This is the lower half of a flexible coupling, between a stepper motor and the lead screw that lifts a 3D printer's bed.

Heights are from the top of the ball bearing under it.
- Lead screw end: 5 mm diameter, up to z = 24, with a flat 0.5 mm deep from z = 12 to 24.
- Bearing: inner ring 8.5 mm outside, which turns with the screw. The outer ring stands still. The hub must rest on the inner ring and set its own height.
- Elastic insert: 28 mm across, 8 mm thick, underside at z = 25. It has a 13 mm core and six legs of 20°, evenly spaced. An equal upper hub fills every other gap of 40°.
- Torque 0.28 N m in both directions, 240 rev/min, no slip.
- It must come off with a hex key.
- Air at 70 °C; make 20 a year.

The torque is small. On three jaws at a mean radius of 10.5 mm, 0.28 N m gives 0.28 / 0.0105 / 3 = 9 N each. Printed ABS, filled solid, carries that easily even at 70 °C.

The jaws are 40° wide and 7.5 mm high, on a body 28 mm across. They fill their gaps in the insert without play, yet stay 0.5 mm short of the opposite hub. A 14 mm recess clears the insert's core.

The 5.1 mm bore has a flat that matches the shaft's, so the torque does not depend on friction. An M3 set screw presses on the flat. Its thread is a steel nut, dropped from below into a slot, because a thread in warm ABS would give way.

Below the 12 mm body, a sleeve 8 mm across and 13 mm long stands on the bearing. It is narrower than the inner ring's 8.5 mm, so it never rubs on the outer ring. Its bore is 5.7 mm, free of the shaft.

The part in CadQuery (millimetres):

```python
"""Screw hub. Origin on its axis at the root of the jaws, 25 above the top of the bearing."""

import math
import cadquery as cq

SIDES = (-1, 1)
NUT = {3: (5.5, 2.4), 4: (7, 3.2), 8: (13, 6.8)}  # ISO 4032: across flats, height
JOURNAL = 5
NEMA_SHAFT = 5
FLAT = 0.5
HUB_NUT_AT, KEYED_PLAY, KEYED_LEAD_IN = 8, 0.1, 0.3  # a hub's set screw runs in a trapped nut at this radius, and a bore of 5 has the shaft's flat
Z_BEARING_Z = (608, 650)
LEAD_D = 8
COUPLING_D, COUPLING_HUB, COUPLING_JAW, JAW_ANGLE, SPIDER_CORE, COUPLING_Z = 28, 12, 8, 40, 14, 675


def hub_screw(z, sense):
    """The way of a set screw along x at the height z, and the slot in which its nut is dropped from the side sense."""
    flats, thick = NUT[3]
    way = cq.Workplane("YZ", origin=(0, 0, z)).circle(3.2 / 2).extrude(COUPLING_D)
    low, high = sorted((z - sense * 0.6 * flats, z + sense * 7))
    slot = (
        cq.Workplane("XY")
        .box(thick + 0.2, flats + 0.24, high - low, centered=(False, True, False))
        .translate((HUB_NUT_AT - thick - 0.2, 0, low))
    )
    return way.union(slot)


def keyed_bore(z0, z1):
    """For a shaft of 5 whose flat looks along x; a chamfer at each end."""
    r = (NEMA_SHAFT + KEYED_PLAY) / 2
    x = r - FLAT
    y = math.sqrt(r**2 - x**2)
    hole = (
        cq.Workplane("XY", origin=(0, 0, z0))
        .moveTo(x, -y)
        .lineTo(x, y)
        .threePointArc((-r, 0), (x, -y))
        .close()
        .extrude(z1 - z0)
    )
    for z, way in ((z0, 1), (z1, -1)):
        cone = cq.Solid.makeCone(
            r + KEYED_LEAD_IN, r + KEYED_LEAD_IN - 1, 1, cq.Vector(0, 0, z), cq.Vector(0, 0, way)
        )
        hole = hole.union(cq.Workplane(obj=cone))
    return hole


def sector(a, width):
    """A wedge about z."""
    far = COUPLING_D
    corners = [
        (far * math.cos(math.radians(a + s * width / 2)), far * math.sin(math.radians(a + s * width / 2)))
        for s in SIDES
    ]
    return cq.Workplane("XY").polyline([(0, 0), *corners]).close().extrude(COUPLING_JAW)


sleeve = COUPLING_Z - Z_BEARING_Z[1]

hub = (
    cq.Workplane("XY", origin=(0, 0, -COUPLING_HUB))
    .circle(COUPLING_D / 2)
    .extrude(COUPLING_HUB + COUPLING_JAW - 0.5)
    .cut(cq.Workplane("XY").circle(SPIDER_CORE / 2).extrude(COUPLING_JAW))
)
for angle in (60, 180, 300):
    hub = hub.cut(sector(angle, 120 - JAW_ANGLE))

hub = hub.union(
    cq.Workplane("XY", origin=(0, 0, -sleeve))
    .circle(LEAD_D / 2)
    .circle((JOURNAL + KEYED_PLAY) / 2 + KEYED_LEAD_IN)
    .extrude(sleeve - COUPLING_HUB)
)
hub = hub.cut(keyed_bore(-COUPLING_HUB, 0))
hub = hub.cut(hub_screw(-COUPLING_HUB / 2, -1))

result = hub
```
